- Job: the sliding jaw of a bench vise. The lead screw pulls it toward the fixed jaw.
- Datum: gripping plane (distances run back from it, away from the work) and screw axis.
- Slide: square end 49.43 mm with R12 corners, from 20 to 80 mm. It must never work loose. A 5 mm pin hole in its lower wall lies at 55 mm. A 32 mm wide gap in the same wall, from 73 to 80 mm, lets the retainer through.
- Thrust washer 37 x 3 mm, seated at 90 mm; screw shank 20 mm, head 38 mm.
- Retainer plate 30 x 6 mm, between 74 and 80 mm, pushed up from below. Its M6 screw lies 26.5 mm below the axis and enters from the handle side.
- Insert 127 x 20 x 13 mm, top 120 mm above the axis, M6 screws at ±31 mm.
- Pipe jaw 26 x 46 x 16 mm, centre 57 mm above the axis, back at 20.5 mm, one M5 screw.
- Loads: 15.7 kN on the insert, 110 mm above the axis; 17.9 kN from the screw.
- Yearly need: 4,000.

The insert's load tips the jaw with 15.7 kN x 110 mm = 1.73 kN m, and all of it passes into the slide's end. So the jaw is a deep grey-iron casting around a 60 mm long socket, with side walls of about 15 mm.

The socket is 49.40 mm square, 0.03 mm under the slide's end, for a press fit. A 1.5 mm chamfer leads the slide in, and a 5 mm pin from below secures it.

A 10 mm wall closes the socket. The thrust washer bears on it in a 39 mm bore at about 25 MPa. A pocket from below lets the retainer up against the inner side of the same wall.

The casting is parted on its middle plane with 2 degrees of draft. It widens only at the top, behind the 127 mm insert, which stands on a ledge. A 38 mm wide boss gives the pipe jaw's seat its side walls.

The part in CadQuery (millimetres):

```python
"""Moving jaw. x runs back from the gripping plane, z up from the bench; the screw's axis lies at y = 0, z = 94."""

import math
import cadquery as cq

JAW_W, JAW_TOP, GRIP_X = 127, 214, 83  # GRIP_X: only limits, along x, which edges are blended
AXIS_Z = 94
DRAFT = 2
FLANK = 40
HORN = 62
EDGE_R = 4
BLEND_R = 6
ROOT_R = 3
JAW_OUTLINE = [(18.5, 50, 7), (60, 53, 150), (96, 61, 10), (97, 124, 160), (59, 195, 60), (22, 213.5, 60), (-2, 213.5, 0),
               (-2, 176, 0), (19, 175, 6)]
JAW_HORN = [(-20, 180, 0), (37, 180, 8), (53, 230, 0), (-20, 230, 0)]
JAW_GUSSET = [(-20, 161, 0), (43, 161, 14), (72, 230, 0), (-20, 230, 0)]
INSERT_T = 13
INSERT_H = 20
INSERT_PITCH = 62
LEDGE_BACK = 3.5
M6_CLEAR = 6.6
SEAM_W, SEAM_DEEP = 6, 0.6
PIPE_Z = 151
SEAT_W = 26.5
SEAT_H = 46.5
SEAT_R = 2.2
JAW_SEAT = 20.5
BOSS_X, BOSS_W, BOSS_Z = 13.5, 38, 121  # gives the moving pipe jaw's seat its walls
M6_TAP, M5_TAP = (5, 6, 12, 14), (4.2, 5, 11, 15)  # drill, thread, thread depth, drill depth
SOCKET_X, SOCKET, SOCKET_R = 80, 49.4, 12  # the slide is pressed in and pinned
MOUTH_X, MOUTH_CHAMFER = 20, 1.5  # the socket's lead-in
SLIDE_PIN_X = 55
THRUST_X, HEAD_BORE, SHANK_BORE = 90, 39, 20.5
POCKET_L, POCKET_W, POCKET_R, POCKET_Z = 10, 40, 4.5, 72  # the retainer's way up into the socket
KEEP_DROP, KEEP_SEAT, KEEP_SEAT_D = 26.5, 94, 12
HEAD_L = 44
PIN_D = 5
INSERT_Z = JAW_TOP - INSERT_H / 2


def rounded(corners):
    """A polygon with its own radius at each corner."""
    outline = cq.Wire.makePolygon([cq.Vector(x, y, 0) for x, y, _ in corners], close=True)
    for x, y, r in corners:
        if r:
            corner = min(outline.Vertices(), key=lambda v: (v.Center() - cq.Vector(x, y, 0)).Length)
            outline = outline.fillet2D(r, [corner])
    return outline


def lofted(*sections):
    """A loft toward -y through (outline, distance from the middle plane) pairs."""
    wires = [outline.moved(cq.Location((0, 0, distance))) for outline, distance in sections]
    return cq.Workplane(obj=cq.Solid.makeLoft(wires)).rotate((0, 0, 0), (1, 0, 0), 90)


def drafted(outline, height):
    """An outline run out from the middle plane toward -y, with draft."""
    inset = height * math.tan(math.radians(DRAFT))
    return lofted((outline, 0), (outline.offset2D(-inset, "intersection")[0], height))


def tapped(drill, thread, thread_deep, deep):
    """A blind tapped hole that runs along x from its mouth."""
    return (
        cq.Workplane("XY")
        .polyline([(0, 0), (0, thread / 2), (thread_deep, thread / 2), (thread_deep, drill / 2), (deep, drill / 2), (deep + 0.3 * drill, 0)])
        .close()
        .revolve(360, (0, 0, 0), (1, 0, 0))
    )


def cheek(outline, horn, gusset):
    """The near half of a jaw casting: a drafted slab, which a gusset widens to the horn behind the insert."""
    relief = (
        cq.Workplane("XY")
        .box(400, FLANK, 600)
        .translate((0, -1.5 * FLANK, 0))
        .cut(lofted((rounded(gusset), FLANK), (rounded(horn), HORN)))
        .edges(cq.selectors.BoxSelector((0, -FLANK - 0.1, 0), (GRIP_X, -FLANK + 0.1, JAW_TOP)))
        .fillet(BLEND_R)
    )
    # the rim that the relief leaves on the slab's drafted sides
    return (
        drafted(rounded(outline), HORN + 2)
        .cut(relief)
        .faces()
        .filter(lambda f: f.BoundingBox().ymax > -1)
        .edges()
        .filter(lambda e: e.BoundingBox().ymax < -FLANK + 1)
        .fillet(EDGE_R)
    )


def jaw_seats(seat):
    """What is milled and tapped for an insert and a pipe jaw; the gripping face is x = 0, the iron lies toward +x."""
    cuts = (
        cq.Workplane("XY", origin=(0, 0, JAW_TOP - INSERT_H))
        .box(2 * INSERT_T, 2 * JAW_W, 2 * INSERT_H, centered=(True, True, False))
    )
    ledge = cq.Workplane("XY", origin=(0, 0, INSERT_Z)).box(2 * LEDGE_BACK, 2 * JAW_W, 3 * INSERT_H)
    seam = cq.Workplane("XY", origin=(0, 0, INSERT_Z)).box(2 * (LEDGE_BACK + SEAM_DEEP), SEAM_W, 3 * INSERT_H)
    pipe_seat = (
        cq.Workplane("YZ", origin=(0, 0, PIPE_Z))
        .rect(SEAT_W, SEAT_H)
        .extrude(seat)
        .edges("|X")
        .fillet(SEAT_R)
    )
    cuts = cuts.union(ledge).union(seam).union(pipe_seat)
    for y in (-INSERT_PITCH / 2, INSERT_PITCH / 2):
        cuts = cuts.union(tapped(*M6_TAP).translate((INSERT_T, y, INSERT_Z)))
    return cuts.union(tapped(*M5_TAP).translate((seat, 0, PIPE_Z)))


def jaw_casting():
    boss = (
        drafted(
            rounded([(BOSS_X, BOSS_Z, ROOT_R), (2 * JAW_SEAT, BOSS_Z, 0), (2 * JAW_SEAT, INSERT_Z, 0), (BOSS_X, INSERT_Z, 0)]),
            BOSS_W / 2,
        )
        .faces("<Y")
        .edges()
        .fillet(2)
    )
    return cheek(JAW_OUTLINE, JAW_HORN, JAW_GUSSET).union(boss).mirror("XZ", union=True)


socket = (
    cq.Workplane("YZ", origin=(MOUTH_X, 0, AXIS_Z))
    .rect(SOCKET, SOCKET)
    .extrude(SOCKET_X - MOUTH_X)
    .edges("|X")
    .fillet(SOCKET_R)
)
socket_outline = cq.Sketch().rect(SOCKET, SOCKET).vertices().fillet(SOCKET_R)
mouth_outline = (
    cq.Sketch()
    .rect(SOCKET + 2 * MOUTH_CHAMFER, SOCKET + 2 * MOUTH_CHAMFER)
    .vertices()
    .fillet(SOCKET_R + MOUTH_CHAMFER)
)
mouth = (
    cq.Workplane("YZ", origin=(MOUTH_X, 0, AXIS_Z))
    .placeSketch(socket_outline, mouth_outline.moved(cq.Location((0, 0, -MOUTH_CHAMFER))))
    .loft()
)

thrust = cq.Workplane("YZ", origin=(THRUST_X, 0, AXIS_Z))
head_bore = thrust.circle(HEAD_BORE / 2).extrude(HEAD_L)
shank_bore = cq.Workplane("YZ", origin=(0, 0, AXIS_Z)).circle(SHANK_BORE / 2).extrude(THRUST_X)

pocket = (
    cq.Workplane("XY", origin=(SOCKET_X - POCKET_L / 2, 0, 0))
    .rect(POCKET_L, POCKET_W)
    .extrude(POCKET_Z)
    .edges("|Z")
    .fillet(POCKET_R)
)

keep_seat = cq.Workplane("YZ", origin=(KEEP_SEAT, 0, AXIS_Z - KEEP_DROP)).circle(KEEP_SEAT_D / 2).extrude(5)
keep_hole = (
    cq.Workplane("YZ", origin=(SOCKET_X - 2, 0, AXIS_Z - KEEP_DROP))
    .circle(M6_CLEAR / 2)
    .extrude(KEEP_SEAT - SOCKET_X + 2)
)

slide_pin = cq.Workplane("XY", origin=(SLIDE_PIN_X, 0, 0)).circle(PIN_D / 2).extrude(AXIS_Z)

result = (
    jaw_casting()
    .cut(jaw_seats(JAW_SEAT))
    .cut(socket)
    .cut(mouth)
    .cut(head_bore)
    .cut(shank_bore)
    .cut(pocket)
    .cut(keep_seat)
    .cut(keep_hole)
    .cut(slide_pin)
)
```
